Two small magnets, one to close a circuit breaker and one to release it, each need a frame that holds the coil and returns its magnetic flux.
- It stands on a 4 mm wall, the coil's axis 12.5 mm from its face. The wall has two 3.4 mm holes, 7 mm to either side of the axis at half the coil's length. Screws can be reached only from the wall's far side.
- Bobbin: 36 mm long, held between the frame's ends. Its 20 mm flanges begin 2 mm from each end.
- A 7.8 mm plunger slides 6 mm through one end, across a small air gap. Its iron section is 41 mm².
- At the other end an 8 mm core stands inside, and a 3 mm rod passes out. A 6 mm clip on the rod stops against the outside.
- Return spring: up to 14 N.
- 4,000 a year.

Flux that has passed the plunger's 41 mm² must not meet a tighter place on its way back. A strip 22 mm wide and 2 mm thick offers 44 mm², and steel screws fill its threaded holes, so the frame is a U of that strip, in soft DC01 steel.

The U is 40 mm long outside and takes the 36 mm bobbin between its ends. Its bends have an inner radius of 2 mm and end where the bobbin's flanges begin, so the coil can sit 0.5 mm from the back.

The plunger's hole is 8.2 mm, a gap of 0.2 mm all round. The other end has only a 3.2 mm hole for the rod: it backs the core with nearly full iron and gives the clip a face to stop on.

Two M3 threads in the back take the screws from behind the wall, where no nut could be held. The frame is stamped, bent, tapped and zinc plated.

The part in OpenSCAD (millimetres):

```openscad
// Coil frame.

$fn = 96;

FLOAT = 0.2;  // added to the core's and the rod's diameters for the holes in the ends
COIL_OFF = 12.5;
COIL_LONG = 40;
COIL_FRAME_T = 2;
CORE_D = 8;
COIL_SCREW_OFF = 7;
ROD_D = 3;

core = CORE_D;
t = COIL_FRAME_T;

front = -10;     // free edge of the two flanges
half_width = 11;
corner_r = 3;
bend_r = t;      // inside radius of the bends
screw_d = 3;
eps = 0.01;

// Side view of the space within a skin, its two bends rounded by r
module bend_profile(start, inset, r) {
    bend = bend_r + t;
    hull() {
        translate([start, inset])
            square([1, COIL_LONG - 2 * inset]);
        for (z = [bend, COIL_LONG - bend])
            translate([COIL_OFF - bend, z])
                circle(r);
    }
}

// The sheet, bent into a U that opens towards -x
module sheet() {
    rotate([90, 0, 0])
        linear_extrude(2 * half_width + 2, center = true)
            difference() {
                bend_profile(front - 1, 0, bend_r + t);
                bend_profile(front - 2, t, bend_r);
            }
}

// Top view, with the free corners of the flanges rounded
module plan() {
    hull() {
        for (s = [-1, 1])
            translate([front + corner_r, s * (half_width - corner_r)])
                circle(corner_r);
        translate([COIL_OFF, -half_width])
            square([1, 2 * half_width]);
    }
}

difference() {
    intersection() {
        sheet();
        translate([0, 0, -1])
            linear_extrude(COIL_LONG + 2)
                plan();
    }

    translate([0, 0, -eps])
        cylinder(d = core + FLOAT, h = t + 2 * eps);
    translate([0, 0, COIL_LONG - t - eps])
        cylinder(d = ROD_D + FLOAT, h = t + 2 * eps);

    // coil screws
    for (s = [-1, 1])
        translate([COIL_OFF - t - eps, s * COIL_SCREW_OFF, COIL_LONG / 2])
            rotate([0, 90, 0])
                cylinder(d = screw_d, h = t + 2 * eps);
}
```
